We need a holder for the magnetic encoder head that reads the position of a linear-motor carriage. Take the middle of the carriage's top as datum, x along the travel, y to the rear, z up, in mm.

- **Carriage:** its front side is a flat face at y −47. Its top has M3 threads, 5 deep, at x −28, 0 and 28, y −43.
- **Encoder head:** 25.4 long, 15 high, 12 g. Its back must stand at y −52 and parallel to the travel, over the scale tape. Two M3 screws at x −21.5 and −3.5, z −1.6 reach 4.2 beyond its back. Open slots in the head set its height over the tape.

If control fails, the carriage can stop at 260 m/s², which puts 0.012 × 260 = 3 N on the head. The room is dry, at 15 to 35 °C. We build 120 a year.

The load is only 3 N, so position and thread length decide the shape. The bracket is an angle milled from 6061-T6 flat bar, 38 mm long.

Its leg fills the 5 mm between the carriage's side and the head's back. The M3 threads go right through it, so the screws use all of their 4.2 mm. Thin bent sheet would hold only a few turns.

The leg bears on the carriage's side. That sets the head parallel to the travel, which the 3.4 mm clearance holes alone would not do. It reaches 5.5 mm down and leaves 2.4 mm of metal under the threads.

The top plate is 4.5 mm thick and laps 9 mm over the carriage. It uses the threads at x −28 and 0, because they lie on both sides of the head's middle at −12.5. The third is not needed. The part is tumbled and anodised.

The part in FreeCAD (millimetres):

```python
"""Head bracket."""

import FreeCAD as App
import Part
from FreeCAD import Vector

FRONT = Vector(0, -1, 0)
TOP = Vector(0, 0, 1)
CLEARANCE = {1.6: 1.8, 2: 2.4, 3: 3.4, 4: 4.5, 5: 5.5, 6: 6.6}
BROKEN_EDGE = 0.4


def row(count, pitch):
    """Evenly spaced places about zero."""
    return [(i - (count - 1) / 2) * pitch for i in range(count)]


def across(length, middle=0):
    return middle - length / 2, middle + length / 2


def oblong(x, y, c):
    """An outline between two limits each way, with its corners chamfered by c."""
    (x0, x1), (y0, y1) = sorted(x), sorted(y)
    return [
        (x0 + c, y0), (x1 - c, y0), (x1, y0 + c), (x1, y1 - c),
        (x1 - c, y1), (x0 + c, y1), (x0, y1 - c), (x0, y0 + c),
    ]


BASE_T = 10
BED_T = 9
BED_Z = BASE_T + BED_T
GUIDE_H = 10
SCALE_Z = 11.5
SCALE_H = 7.7
TAPE_T = 1.5
TAPE_Z = SCALE_Z + SCALE_H
CARRIAGE_L = 72
CARRIAGE_W = 94
CARRIAGE_T = 5
CARRIAGE_Z = BED_Z + GUIDE_H + CARRIAGE_T
EDGE_HOLES, EDGE_Y = row(3, 28), 43  # three M3 along each edge
HEAD_X = -12.5
HEAD_Y = -52
HEAD_GAP = 0.8
HEAD_Z = TAPE_Z + TAPE_T + HEAD_GAP
HEAD_SCREWS = row(2, 18)
HEAD_SCREW_H = 10.9
HEAD_BRACKET_PLAN, HEAD_BRACKET_T, HEAD_BRACKET_DROP = oblong((-33, 5), (HEAD_Y, HEAD_Y + 14), 1), 4.5, 5.5
HEAD_BRACKET_SCREWS = [(x, -EDGE_Y) for x in EDGE_HOLES[:2]]
HEAD_TAPS = [Vector(HEAD_X + x, HEAD_Y, HEAD_Z + HEAD_SCREW_H - CARRIAGE_Z) for x in HEAD_SCREWS]
HEAD_WALL = -HEAD_Y - CARRIAGE_W / 2


def block(x, y, z):
    """A pad or pocket between two limits on each axis."""
    return Part.makeBox(abs(x[1] - x[0]), abs(y[1] - y[0]), abs(z[1] - z[0]), Vector(min(x), min(y), min(z)))


def bore(d, depth, place, way):
    """A hole into a face that looks the given way."""
    return Part.makeCylinder(d / 2, depth, place, way * -1)


def top_edges(part):
    top = max(e.CenterOfMass.z for e in part.Edges)
    return [e for e in part.Edges if e.CenterOfMass.z > top - 0.001]


points = [Vector(x, y, -HEAD_BRACKET_DROP) for x, y in HEAD_BRACKET_PLAN]
plan = Part.Face(Part.makePolygon(points + points[:1]))
part = plan.extrude(Vector(0, 0, HEAD_BRACKET_DROP + HEAD_BRACKET_T))
part = part.makeChamfer(BROKEN_EDGE, top_edges(part))
part = part.cut(block(across(CARRIAGE_L), across(CARRIAGE_W), (-HEAD_BRACKET_DROP, 0)))
for x, y in HEAD_BRACKET_SCREWS:
    part = part.cut(bore(CLEARANCE[3], HEAD_BRACKET_T, Vector(x, y, HEAD_BRACKET_T), TOP))
for place in HEAD_TAPS:
    part = part.cut(bore(3, HEAD_WALL, place, FRONT))  # tapped through

result = part.removeSplitter()
Part.show(result)
```
